Two angular contact bearings, 30 mm bore, share the load at the front of a 21,000 rpm spindle, and this piece holds their inner rings apart on the shaft. The shaft measures 30.005 mm there. The ring faces on either side are 37.5 and 39 mm in outside diameter. The outer rings are held apart by a separate hardened ring, 20 mm long with a 50 mm bore, which stands still. Any difference in length between the two would load one bearing more than the other. Up to 400 N of thrust passes from one inner ring to the other, besides the clamping force of a nut. The need is 1,500 a year.

Length is everything here: it must equal the outer ring's 20 mm to within microns and stay so under clamping. I use bearing steel 100Cr6, turned, hardened and then ground together with its outer partner on one table, so both come out the same whatever the exact figure.

The bore is 30.04 mm. With 0.035 mm of play it slides over the shaft and lets the faces, not the bore, decide how it sits. The outside is 35 mm, inside both ring faces, and leaves 7.5 mm to the stationary ring.

Edges are broken by 0.3 mm so that no burr holds the faces apart. That leaves 192 mm² of contact, on which 400 N adds only 2 MPa to the nut's clamping.

The part in CadQuery (millimetres):

```python
"""Inner spacer."""

import cadquery as cq

SMALL_EDGE = 0.3
FRONT_BORE = 30
SPACER_L = 20
SPACER_PLAY = 0.04
COLLAR_D = 35

bore = FRONT_BORE + SPACER_PLAY
d = COLLAR_D
length = SPACER_L
edge = SMALL_EDGE

tube = (
    cq.Workplane("XY")
    .circle(d / 2)
    .circle(bore / 2)
    .extrude(length)
    .edges("%CIRCLE")
    .chamfer(edge)
)

result = tube
```
